- Number needed: 400 a year.
- Job: join two air bellows in line over the first bone of a little finger, and pass air from one to the other.
- Neighbours: each bellows ends in a thin LDPE neck, 8.2 mm inside, 9 mm outside and 2 mm long. The two necks face each other on one straight axis, with their rims 10 mm apart.
- Below: a soft pad whose top is 5 mm under that axis.
- Air: +50 to -40 kPa, relieved at 60 kPa. It arrives through a 2.4 mm bore upstream, and this part must not throttle it further.
- Load: the bellows squeeze it from both ends with up to 9 N.
- The joints must not leak or creep open over years of use, indoors, beside the skin.

A clamped or glued joint on a thin LDPE neck can creep or peel. If this part is LDPE too, its ends can be heat-fused into the necks, and nothing is left to loosen.

Each end is therefore a spigot, 8.2 mm in diameter and 2 mm long, with a 0.3 mm lead-in. Behind it stands a rim 10 mm across. It stops the neck, and its 5 mm radius rests on the pad. The rims' outer faces are 10 mm apart, as the necks require, so the link is 14 mm long overall.

The bore is 2.8 mm, wider than the 2.4 mm upstream. Between the rims the body tapers to a 6 mm waist. There the section is π/4 × (6² - 2.8²) = 22 mm², and 9 N gives 0.4 MPa, far below what LDPE bears.

Every surface is round about one axis, and 400 a year does not pay for a mould, so it is turned from rod.

The part in FreeCAD (millimetres):

```python
"""Medium link, stood on end: z is its axis, and z = 0 the outer face of one rim. In use it lies on its side on the pad."""

import FreeCAD as App
import Part
from FreeCAD import Vector

LINK_D = 10
NECK_BORE = 8.2
NECK_L = 2
LENGTH, WAIST, FLARE = 14, 6, 3.5
RIM, LINK_BORE, LEAD_IN = 0.6, 2.8, 0.3
SPIGOT = [(NECK_BORE / 2 - LEAD_IN, -NECK_L), (NECK_BORE / 2, LEAD_IN - NECK_L), (NECK_BORE / 2, 0), (LINK_D / 2, 0)]

half = SPIGOT + [(LINK_D / 2, RIM), (WAIST / 2, RIM + FLARE)]
profile = half + [(r, LENGTH - 2 * NECK_L - z) for r, z in half[::-1]]
bore = LINK_BORE

outline = [(bore / 2, profile[0][1])] + profile + [(bore / 2, profile[-1][1])]
points = [Vector(r, 0, z) for r, z in outline]
face = Part.Face(Part.makePolygon(points + points[:1]))

result = face.revolve(Vector(0, 0, 0), Vector(0, 0, 1), 360)
Part.show(result)
```
